- Last intermediate gear in a small servo; it carries 0.38 N m at stall and turns at 220 rpm.
- Datum: own axis, z from the servo's base; mm. Teeth are 20 degree involute.
- Runs on a fixed, hardened 1.5 pin.
- Driven by an 11-tooth pinion, module 0.3, shift +0.4, at 7.2 centres, z 25.4 to 27.3.
- Drives a 33-tooth wheel, module 0.4, shift −0.4, at 8.6 centres on the opposite side, z 22.4 to 25.4.
- The driven wheel's 5.5 collar rises past this gear.
- Another gear on the same pin ends at z 22.4; a bush face lies above at z 27.4.
- It is lowered into both meshes last.
- Greased; 30,000 a year.

The centre distances settle the teeth: 37 of module 0.3 on the driven side, and 10 of module 0.4 on the driving side. The pinion points down, because the wheel it drives lies lower.

The wheel passes 0.38 N m to the pinion, and a brass wheel pressed on a steel pinion would have to carry that through its joint. I mould both in one from 16MnCr5 powder, sinter and case-harden them. The pinion is shifted outward by 0.4 modules. That thickens its teeth and leaves about 0.9 mm of steel between root and bore.

The wheel's tips measure 11.4 mm and clear the collar by 0.15 mm. The bore is 1.53 mm, a running fit on the pin over 4.6 mm of the gear's 4.9 mm length, which keeps the gear from tilting between its two offset meshes. The pinion's lower tips are chamfered, since that end enters mesh first.

CAD program (build123d, mm):

```python
"""Third gear."""

import math
from collections import namedtuple
from build123d import *

LEAD_IN = 0.3
PRESSURE_ANGLE, ADDENDUM, DEDENDUM, ROOT_ROUND, BACKLASH, TOOTH_LEAD = 20, 0.9, 1.15, 0.35, 0.01, 0.15
Gear = namedtuple("Gear", "module teeth shift z0 z1 dedendum backlash", defaults=(DEDENDUM, BACKLASH))  # z0 and z1 are the heights of the faces
WHEEL_3 = Gear(0.3, 37, -0.4, 25.6, 27.3)
PINION_3 = Gear(0.4, 10, 0.4, 22.4, 25.6)
PIN_D = 1.5
GEAR_BORE = PIN_D + 0.03


def turned(points, x=0.0, y=0.0):
    """A solid of revolution about an upright axis, from its (diameter, z) corners."""
    with BuildPart() as p:
        with BuildSketch(Plane.XZ):
            Polygon(*[(d / 2, z) for d, z in points], align=None)
        revolve(axis=Axis.Z)
    return Pos(x, y) * p.part


def seat(d, mouth, floor, x=0.0, y=0.0, lead=LEAD_IN, taper=0.0):
    """The room of a round seat or bore with a lead-in at its mouth."""
    way = math.copysign(lead, floor - mouth)
    end = d - 2 * abs(floor - mouth) * math.tan(math.radians(taper))
    return turned([(0, mouth), (d + 2 * lead, mouth), (d, mouth + way), (end, floor), (0, floor)], x, y)


def tip_d(gear):
    return gear.module * (gear.teeth + 2 * (ADDENDUM + gear.shift))


def root_d(gear):
    return gear.module * (gear.teeth - 2 * (gear.dedendum - gear.shift))


def half_tooth(gear, r):
    """Half the angle, in radians, that an involute tooth takes at radius r."""
    a = math.radians(PRESSURE_ANGLE)
    base = gear.module * gear.teeth / 2 * math.cos(a)
    b = math.acos(min(base / r, 1))
    thick = gear.module * (math.pi / 2 + 2 * gear.shift * math.tan(a)) - gear.backlash
    return thick / (gear.module * gear.teeth) + math.tan(a) - a - math.tan(b) + b


def polar(r, a):
    return r * math.cos(a), r * math.sin(a)


def tooth_plan(gear):
    """An involute spur gear with rounded roots and one tooth on +X, on its lower face."""
    root, tip, pitch, m = root_d(gear) / 2, tip_d(gear) / 2, 2 * math.pi / gear.teeth, gear.module
    foot = root + ROOT_ROUND * m
    flank = [(r, half_tooth(gear, r)) for r in (foot + (tip - foot) * f for f in (0, 0.15, 0.35, 0.65, 1))]
    blend, floor = (root + ROOT_ROUND * m / 4, flank[0][1] + ROOT_ROUND * m / 3 / root), (root, flank[0][1] + ROOT_ROUND * m * 0.85 / root)
    edges = []
    for k in range(gear.teeth):
        for side in (-1, 1):
            place = [polar(r, k * pitch + side * a) for r, a in (floor, blend, *flank)]
            edges += [Edge.make_three_point_arc(*place[:3]), Edge.make_spline(place[2:])]
        for r, a, middle in ((tip, flank[-1][1], k * pitch), (root, pitch / 2 - floor[1], (k + 0.5) * pitch)):
            edges.append(Edge.make_three_point_arc(*(polar(r, middle + side * a) for side in (-1, 0, 1))))
    with BuildSketch(Plane.XY.offset(gear.z0)) as plan:
        add(Face(Wire(edges)))
    return plan.sketch


def teeth(gear, lead=0):
    """A gear's toothed body. lead: 1 or -1 chamfers the upper or the lower end, which slides into mesh."""
    with BuildPart() as p:
        extrude(tooth_plan(gear), gear.z1 - gear.z0, dir=(0, 0, 1))
        if lead:
            end, inner, outer = gear.z1 if lead > 0 else gear.z0, tip_d(gear) - 2 * TOOTH_LEAD, tip_d(gear) + 2 * TOOTH_LEAD
            add(turned([(inner, end), (outer, end), (outer, end - lead * 2 * TOOTH_LEAD)]), mode=Mode.SUBTRACT)
    return p.part


bore = GEAR_BORE

with BuildPart() as p:
    add(teeth(WHEEL_3))
    add(teeth(PINION_3, -1))
    add(seat(bore, PINION_3.z0, WHEEL_3.z1), mode=Mode.SUBTRACT)

result = p.part
```
